The first gear of a robot vacuum's brush drive sits on the motor's 2 mm shaft, whose knurled end measures 2.02 mm over its crests and stops 4.5 mm from the motor's face. It drives a greased acetal wheel of 38 teeth, module 0.4, 20 degrees, shifted in by 0.3 module, whose face runs from 2.0 to 3.8 mm above the motor's face on an axis 9.57 mm away, at 3.8 : 1. It turns at 5,800 rpm with 1.4 mN m, or 6.5 mN m at stall, must clear the motor's pilot, 1.3 mm high, and pass through a 6.45 mm hole with the motor; 300,000 a year.

A ratio of 3.8 to 38 teeth means 10 teeth. They are shifted out by 0.3 module to match the wheel, which also thickens their roots, and the tip comes to 5.04 mm, small enough for the hole.

Under the teeth only 0.62 mm is left round the bore. A plastic pinion that thin would creep and lose its grip on the shaft, so this one is brass, which also cuts freely and runs well on acetal. The bore is 2.00 mm, a press fit of 0.02 mm on the knurl's crests.

The blank is turned and bored in one holding, then hobbed on its bore so that the teeth run true. The hob needs a free way out, so there is no flange. At 2.8 mm long and flush with the shaft's end, the pinion covers the whole wheel face and stays 0.4 mm off the pilot. A chamfer of 0.2 mm at the bore's lower end leads it on.

The model, in build123d:

```python
"""Motor pinion. Z runs along the shaft, away from the motor; z = 0 is the pinion's lower end, 1.7 mm above the motor's face."""

from collections import namedtuple
from math import acos, cos, pi, radians, sin, tan
from build123d import *

BREAK = 0.2
Stage = namedtuple("Stage", "module pinion wheel face")
FIRST = Stage(0.4, 10, 38, 1.8)
PRESSURE_ANGLE = 20
SHIFT = 0.3  # pinions out, wheels in, in modules
PINION_THINNING = 0.02
PINION_L, PINION_BORE = 2.8, 2


def rising(sketch, z):
    """The sketch's faces at that height, looking along +Z, away from the motor."""
    return [f if f.normal_at().Z > 0 else -f for f in sketch.moved(Pos(0, 0, z)).faces()]


def half_section(*points):
    """A profile of (radius, z) points, to be turned about Z; a third number rounds that corner."""
    with BuildSketch(Plane.XZ) as sketch:
        with BuildLine():
            Polyline([p[:2] for p in points], close=True)
        make_face()
        for r, z, radius in (p for p in points if len(p) == 3):
            fillet(sketch.vertices().sort_by_distance((r, z, 0))[0], radius)
    return sketch.sketch


def tip_radius(module, teeth, shift):
    return module * (teeth / 2 + 1 + shift)


def root_radius(module, teeth, shift):
    return module * (teeth / 2 - 1.25 + shift)


def tooth_gaps(module, teeth, shift, thinning):
    """The gaps of an involute spur gear with rounded roots; one tooth lies on X."""
    alpha = radians(PRESSURE_ANGLE)
    pitch, root = module * teeth / 2, root_radius(module, teeth, shift)
    base, foot, top = pitch * cos(alpha), root + module / 4, tip_radius(module, teeth, shift) + module / 10
    half_tooth = (module * (pi / 2 + 2 * shift * tan(alpha)) - thinning) / (2 * pitch) + tan(alpha) - alpha

    def flank(r, side):
        roll = acos(min(base / r, 1))
        turn = side * (pi / teeth - half_tooth + tan(roll) - roll)
        return r * cos(turn), r * sin(turn)

    start = max(base, foot)
    radii = [start + (top - start) * (k / 5) ** 1.5 for k in range(6)]
    with BuildSketch() as gap:
        with BuildLine():
            ThreePointArc(flank(foot, -1), (root, 0), flank(foot, 1))
            for side in (-1, 1):
                if base > foot:
                    Line(flank(foot, side), flank(base, side))
                Spline([flank(r, side) for r in radii])
            ThreePointArc(flank(top, -1), (top, 0), flank(top, 1))
        make_face()
    with BuildSketch() as gaps:
        with PolarLocations(0, teeth, start_angle=180 / teeth):
            add(gap.sketch)
    return gaps.sketch


def pinion_gaps(stage):
    return tooth_gaps(stage.module, stage.pinion, SHIFT, PINION_THINNING)


bore, tip = PINION_BORE / 2, tip_radius(FIRST.module, FIRST.pinion, SHIFT)
with BuildPart() as pinion:
    revolve(half_section((bore + BREAK, 0), (tip, 0), (tip, PINION_L), (bore, PINION_L), (bore, BREAK)), Axis.Z)
    chamfer(pinion.edges().filter_by(GeomType.CIRCLE).group_by(SortBy.RADIUS)[-1], BREAK)
    extrude(rising(pinion_gaps(FIRST), 0), PINION_L, mode=Mode.SUBTRACT)

result = pinion.part
```
